A gripper's drive chamber is open at the top for assembly and must then be closed against coolant and chips. This cover does it, flush with the body.

From the body's top face, downward, in millimetres:
- Seat 40 across to 1 deep.
- Room for an O-ring 36 x 1: 38.4 across, from 1 to 1.78.
- Thread M36 x 0.5 from 1.78 to 3.7.
- Floor at 4.55, thin, and not to be pressed on.
- Inside: grease, and sealing air of up to 0.5 bar.
- A dealer must be able to take it off with a hand tool when he renews the seals.
- 500 a year.

The outer face lies in coolant and meets a tool at each service, so the cap is stainless steel 303, turned from bar and passivated.

A flange 39.9 across and 1 thick fills the seat and covers the O-ring, which sits round a neck of 35. Below the neck is the M36 x 0.5 thread. The seat leaves it only 1.2 of full length, which a fine pitch turns into a little over two threads. That is enough, since 0.5 bar over 38.4 mm pushes with only 58 N.

The cap is 4.4 high and so stays 0.15 off the thin floor. A 1.1 chamfer at its lower end clears the end of the body's thread. Two blind holes, 3.2 across and 28 apart, take a pin spanner. They are 2.5 deep, which leaves 0.9 under the drill's point, so the cap stays tight.

The model, in CadQuery:

```python
"""Top cap. Its outer face is z = 0."""

import math
import cadquery as cq

JIG_POINT = 118                         # point angle of jig drills
CAP_D, CAP_PLAY, CAP_EDGE = 40, 0.1, 0.15
SPANNER_D, SPANNER_SPAN, SPANNER_DEPTH = 3.2, 28, 2.5
CAP_H, CAP_FLANGE = 4.4, 1
CAP_M = 36
CAP_NECK_D, CAP_NECK_W = 35, 1.1
CAP_LEAD = 1.1


def turned(profile):
    """A solid of revolution about Z from (radius, z) corners."""
    return cq.Workplane("XZ").polyline(profile).close().revolve(360, (0, 0, 0), (0, 1, 0))


def drilled(d, depth, angle, lead_in):
    """The room of a blind hole along -Z with the drill's point."""
    point = d / 2 / math.tan(math.radians(angle / 2))
    return turned([(0, 0), (d / 2 + lead_in, 0), (d / 2, -lead_in), (d / 2, -depth), (0, -depth - point)])


r, neck_end = (CAP_D - CAP_PLAY) / 2, -CAP_FLANGE - CAP_NECK_W
cap = turned([(0, 0), (r - CAP_EDGE, 0), (r, -CAP_EDGE), (r, CAP_EDGE - CAP_FLANGE), (r - CAP_EDGE, -CAP_FLANGE),
              (CAP_NECK_D / 2, -CAP_FLANGE), (CAP_NECK_D / 2, neck_end),
              (CAP_M / 2, neck_end), (CAP_M / 2, CAP_LEAD - CAP_H), (CAP_M / 2 - CAP_LEAD, -CAP_H), (0, -CAP_H)])
spanner_hole = drilled(SPANNER_D, SPANNER_DEPTH, angle=JIG_POINT, lead_in=CAP_EDGE)
for x in (-SPANNER_SPAN / 2, SPANNER_SPAN / 2):
    cap = cap.cut(spanner_hole.translate((x, 0, 0)))

result = cap
```
